The upper end of each seatstay on our bicycle is an open tube, 12.7 mm outside and 10.7 mm inside. It needs closing with a neat end that water can't enter.

The stay lies in a groove of 12.85 mm diameter on the side of the seat lug, and the groove runs on for about 5 mm past the tube's end. The closing piece must sit in that groove in line with the tube, and it will be joined by torch to both. It carries no load worth counting. Riders see it and brush against it, so no sharp tip. Two go on each bicycle: 40,000 a year.

A small solid of revolution does this, and 40,000 a year of a simple round shape suits cold heading in soft C10C steel, which also takes braze.

A plug 10.55 mm in diameter and 5 mm long enters the tube, with 0.075 mm a side for the braze. A shoulder then stops it on the tube's end. The next 3 mm are 12.7 mm in diameter, flush with the stay, so the cap lies in the lug's groove just as the tube does and can be brazed there too.

Beyond that it tapers over 13 mm to a blunt end 5 mm across, with its edge rounded to 1.5 mm, so nothing sharp faces the rider. The profile has no undercut, and the whole piece is 21 mm long.

The model, in CadQuery:

```python
"""Stay cap."""

import cadquery as cq

GAP = 0.15
SEATSTAY = (12.7, 1)
PLUG = 10
CAP_LENGTH = 16


def plug_r(size):
    return (size[0] - GAP) / 2 - size[1]


CAP_PROFILE = [
    (0, -PLUG / 2),
    (plug_r(SEATSTAY), -PLUG / 2),
    (plug_r(SEATSTAY), 0),
    (SEATSTAY[0] / 2, 0),
    (SEATSTAY[0] / 2, 3),
    (2.5, CAP_LENGTH),
    (0, CAP_LENGTH),
]

# The outer corner of the tip is rounded
profile = (
    cq.Sketch()
    .polygon(CAP_PROFILE + CAP_PROFILE[:1])
    .vertices(">Y exc <X")
    .fillet(1.5)
    .reset()
)

result = cq.Workplane("XZ").placeSketch(profile).revolve(360, (0, 0, 0), (0, 1, 0))
```
